Under the LED board of an underwater lamp, something must pass 2.4 W into the aluminium housing with no more than 2 K of difference, while it insulates bare copper on the board's back at 24 V, and at up to 32 V while the motors on the same supply slow down. The board is 23 mm across, held by two M2 screws 17 mm apart; it lies on a flat floor in a 24 mm bore, with a 10 mm wire well in the middle. There is 0.5 mm of height to spare, the space is dry, and 200 are used a year.

Paste would conduct, but it can't be trusted to keep copper and housing apart. A ceramic-filled silicone sheet does both and fills the surface's unevenness when the screws pull down.

The pad is as large as the board, 23 mm, with a 10 mm hole over the well for the wires and two 2.2 mm holes for the screws. That leaves 330 mm² in contact. At 0.3 mm thick and 3 W/(m K), the resistance is 0.0003 / (3 × 0.00033) = 0.3 K/W, so 2.4 W costs 0.7 K. A 1 mm sheet would cost 2.4 K and wouldn't fit the height.

It is laser-cut flat from the sheet, which needs no die for so few.

CAD program (FreeCAD, mm):

```python
"""Lamp pad. Insulates the copper on the board's back, and passes its heat to the body's floor."""

import FreeCAD as App
import Part
from FreeCAD import Vector

CLEAR = {2: 2.2, 2.5: 2.9, 3: 3.4, 3.5: 3.9, 4: 4.5}  # clearance holes
LAMP_WELL = (10, 2.5)
LAMP_BOARD_D = 23
LAMP_BOARD_PITCH = 17
LAMP_PAD_T = 0.3


def lamp_disc(t):
    disc = Part.makeCylinder(LAMP_BOARD_D / 2, t)
    for x in (-LAMP_BOARD_PITCH / 2, LAMP_BOARD_PITCH / 2):
        disc = disc.cut(Part.makeCylinder(CLEAR[2] / 2, t + 2, Vector(x, 0, -1)))
    return disc


pad = lamp_disc(LAMP_PAD_T)
pad = pad.cut(Part.makeCylinder(LAMP_WELL[0] / 2, LAMP_PAD_T + 2, Vector(0, 0, -1)))

result = pad
Part.show(result)
```
